- Moving conductor of a vacuum interrupter. It carries the lower contact and rises 9 mm to close.
- Datum: the contact's back, with the breaker open; distances run down. The contact has a socket Ø20.1 × 4.5 mm.
- Vapour shield: its floor ends at 12 mm and has a Ø42 mm hole.
- Bellows, Ø49 mm outside and Ø37 mm inside, from 27 to 79 mm. It seals the stem to the fixed end cap and must never be twisted.
- Plastic guide in the cap, from 60 to 83 mm: bore Ø28.3 mm with two flats 24.3 mm apart. It is pushed on from below after the interrupter is sealed in a vacuum furnace.
- Next conductor: meets the stem's end at 124 mm with a 20 mm long M12 stud, and is screwed up tight.
- 1,250 A, 31.5 kA for 3 s, 3.1 kN of contact force, 10,000 operations.
- Yearly need: 1,800.

Tightening the lower conductor would wring the thin bellows if the stem could turn. Two milled flats, 24 mm apart, therefore run in the guide. They start 5 mm above it with the breaker open, so they stay engaged over the whole stroke. They run on to the stem's end because the guide goes on from there.

The bellows is brazed under a Ø49 mm collar, 4 mm thick. Closed, the collar comes within 2 mm of the shield's floor, so it can't sit higher. A Ø20 × 4 mm spigot centres the contact.

The shank is Ø28 mm. The weakest section is at the flats beside the M12 hole: 577 - 113 = 464 mm². That gives 2.7 A/mm² at 1,250 A, and 3.1 kN presses it with only 6.7 MPa, which soft brazed copper bears. The hole is 26 mm deep for the 20 mm stud.

Oxygen-free copper suits the furnace and the vacuum. The stem is turned from bar, then the flats are milled.

The part in CadQuery (millimetres):

```python
"""Moving stem. The bellows is brazed under its collar. Two flats run in the guide, so that no torque reaches the bellows.
Drawn upside down: z runs down the stem, and the contact's back lies at z = 95."""

import cadquery as cq

ROW_PITCH = 275
LOWER_ROW = 1085
UPPER_ROW = LOWER_ROW + ROW_PITCH
GAP = 9
BOTTLE_H = 175
STEM_D = 28
STEM_OUT = 35
STEM_SPIGOT = (20, 4)
STEM_TAP = 26
ARC_T = 12
ARC_FACE = 74
COLLAR_Z = 118
COLLAR_T = 4
BELLOWS_D = 49
STEM_FLATS = 24
STEM_FLATS_Z = 150
TERMINAL_H = 36
BOTTLE_TOP = UPPER_ROW - TERMINAL_H / 2
STEM_END = BOTTLE_TOP - BOTTLE_H - STEM_OUT - GAP
SIDES = (-1, 1)

(spigot, reach), seat, end, r = STEM_SPIGOT, ARC_FACE + GAP + ARC_T, BOTTLE_TOP - STEM_END, STEM_D / 2
stem = (
    cq.Workplane("XZ")
    .moveTo(0, seat - reach)
    .lineTo(spigot / 2, seat - reach)
    .lineTo(spigot / 2, seat)
    .lineTo(r, seat)
    .lineTo(r, COLLAR_Z - 2)
    .tangentArcPoint((2, 2))
    .lineTo(BELLOWS_D / 2 - 2, COLLAR_Z)
    .tangentArcPoint((2, 2))
    .lineTo(BELLOWS_D / 2, COLLAR_Z + COLLAR_T)
    .lineTo(r + 2, COLLAR_Z + COLLAR_T)
    .tangentArcPoint((-2, 2))
    .lineTo(r, end)
    .lineTo(0, end)
    .close()
    .revolve(360, (0, 0), (0, 1))
    .faces("<Z or >Z")
    .edges()
    .chamfer(0.5)
)

tap = cq.Workplane("XY", origin=(0, 0, end)).circle(12 / 2).extrude(-STEM_TAP)
flats = (
    cq.Workplane("XY", origin=(0, 0, STEM_FLATS_Z))
    .pushPoints([(s * (STEM_FLATS + r) / 2, 0) for s in SIDES])
    .rect(r, 2 * r)
    .extrude(end - STEM_FLATS_Z)
)

result = stem.cut(tap).cut(flats)
```
